The rear wall of a mobile robot's base comes off for the battery and carries the controls. Places are (x, z) in mm from the floor's middle, seen from inside the robot.

It has to:
- close an opening 360 wide, from z = 96 to 338, on M4 threads at x = ±170, z = 117, 217 and 317;
- let two charging strips (live while docked), 84 x 11 with round ends, at z = 101 and 121, stand 2 mm proud;
- let two 16 mm ultrasonic heads at (±14, 74), which end 0.8 mm behind the panel, look out, and cover the wall round them;
- let an infrared receiver at (0, 172) see out;
- take a recessed switch housing with a 58 mm mouth at (75, 165), fixed by M3 at 38 above and below;
- take a 19 mm button at (-109, 168) and an 8 mm socket at (-75, 168);
- give a hand quick access to fuses at about z = 273.

Keep 50 mm off the floor. Wiped daily. 300 a year.

Everything here is a hole in one plane, so the panel is a flat laser-cut sheet of 1.2 mm DC01, powder coated, without a single bend. Six 5.5 mm holes give the M4 screws play to find their threads.

A tongue 114 mm wide runs down to z = 55 and covers the wall round the ultrasonic heads, which look out through 18 mm holes.

The strips must never touch the steel. Their slots are 90 x 16, which leaves 3 mm at the ends and 2.5 mm above and below, with a 4 mm bar between the two slots.

The receiver gets a 60 x 38 mm opening for a tinted window. For the fuses there is an opening of 164 x 66 mm, with holes for four M3 clinch nuts that hold a small hatch, so the whole panel comes off only for larger jobs. The switch housing hangs on two M3 studs pressed into the sheet.

The part in FreeCAD (millimetres):

```python
"""Rear panel. Comes off for battery, relays and controller; y is the height above the floor, and z = 0 is the outer face."""

import FreeCAD as App
import Part
from FreeCAD import Vector

WIDTH = 360
SKIN = 1.2  # sheet of all white panels
SKIRT_Z = 96
SHELL_Z = 338
HATCH_Z = 273
HATCH_HOLE = (164, 66)
REAR_SCREWS = [(x, z) for x in (-170, 170) for z in (117, 217, 317)]
HATCH_SCREWS = [(x, HATCH_Z + z) for x in (-88, 88) for z in (-34, 34)]
REAR_WINDOW, REAR_WINDOW_Z = (60, 38), 176
CUP_AT = (75, 165)
CUP_D = 58
CUP_STUDS = [(0, -38), (0, 38)]
JACK_AT = (-75, 168)
BUTTON_AT = (-109, 168)
BUTTON_D = 19
TAB_WIDTH, TAB_Z = 114, 55
STRIP = (84, 11)
STRIP_Z = (101, 121)
SONAR_X = (-14, 14)
SONAR_Z = 74
SONAR_D = 16
CLEAR = {3: 3.4, 4: 4.5, 5: 5.5, 6: 6.6}
CLINCH = {3: (4.2, 6.3, 1.5), 4: (5.4, 7.9, 2), 5: (6.4, 8.7, 2), 6: (8.7, 11, 4)}  # hole, body, height


def about(centres, holes):
    """A pattern of holes, repeated about each centre."""
    return [(x + u, y + v) for x, y in centres for u, v in holes]


def rounded_box(width, height, radius, y, z, depth):
    """A box centred on (0, y), with its four upright edges rounded."""
    box = Part.makeBox(width, height, depth, Vector(-width / 2, y - height / 2, z))
    upright = [e for e in box.Edges if abs(e.Vertexes[0].Z - e.Vertexes[1].Z) > depth / 2]
    return box.makeFillet(radius, upright)


def slot(width, height, y, z, depth):
    """A slot along x, centred on (0, y); width is over the round ends."""
    r = height / 2
    x = width / 2 - r
    wire = Part.Wire([
        Part.LineSegment(Vector(-x, y - r, z), Vector(x, y - r, z)).toShape(),
        Part.Arc(Vector(x, y - r, z), Vector(x + r, y, z), Vector(x, y + r, z)).toShape(),
        Part.LineSegment(Vector(x, y + r, z), Vector(-x, y + r, z)).toShape(),
        Part.Arc(Vector(-x, y + r, z), Vector(-x - r, y, z), Vector(-x, y - r, z)).toShape(),
    ])
    return Part.Face(wire).extrude(Vector(0, 0, depth))


panel = Part.makeBox(WIDTH, SHELL_Z - SKIRT_Z, SKIN, Vector(-WIDTH / 2, SKIRT_Z, 0))
tab = rounded_box(TAB_WIDTH, 2 * (SKIRT_Z - TAB_Z), 3, SKIRT_Z, 0, SKIN)
panel = panel.fuse(tab).removeSplitter()

cutters = []
for z, size in ((HATCH_Z, HATCH_HOLE), (REAR_WINDOW_Z, REAR_WINDOW)):
    cutters.append(rounded_box(*size, 2, z, -1, SKIN + 2))
for z in STRIP_Z:
    cutters.append(slot(STRIP[0] + 6, STRIP[1] + 5, z, -1, SKIN + 2))
for places, d in ((REAR_SCREWS, CLEAR[5]), (HATCH_SCREWS, CLINCH[3][0]), ([CUP_AT], CUP_D), (about([CUP_AT], CUP_STUDS), 3), ([JACK_AT], 8.2), ([BUTTON_AT], BUTTON_D + 0.2),
                  ([(x, SONAR_Z) for x in SONAR_X], SONAR_D + 2)):
    for x, y in places:
        cutters.append(Part.makeCylinder(d / 2, SKIN + 2, Vector(x, y, -1)))

result = panel.cut(cutters).removeSplitter()
Part.show(result)
```
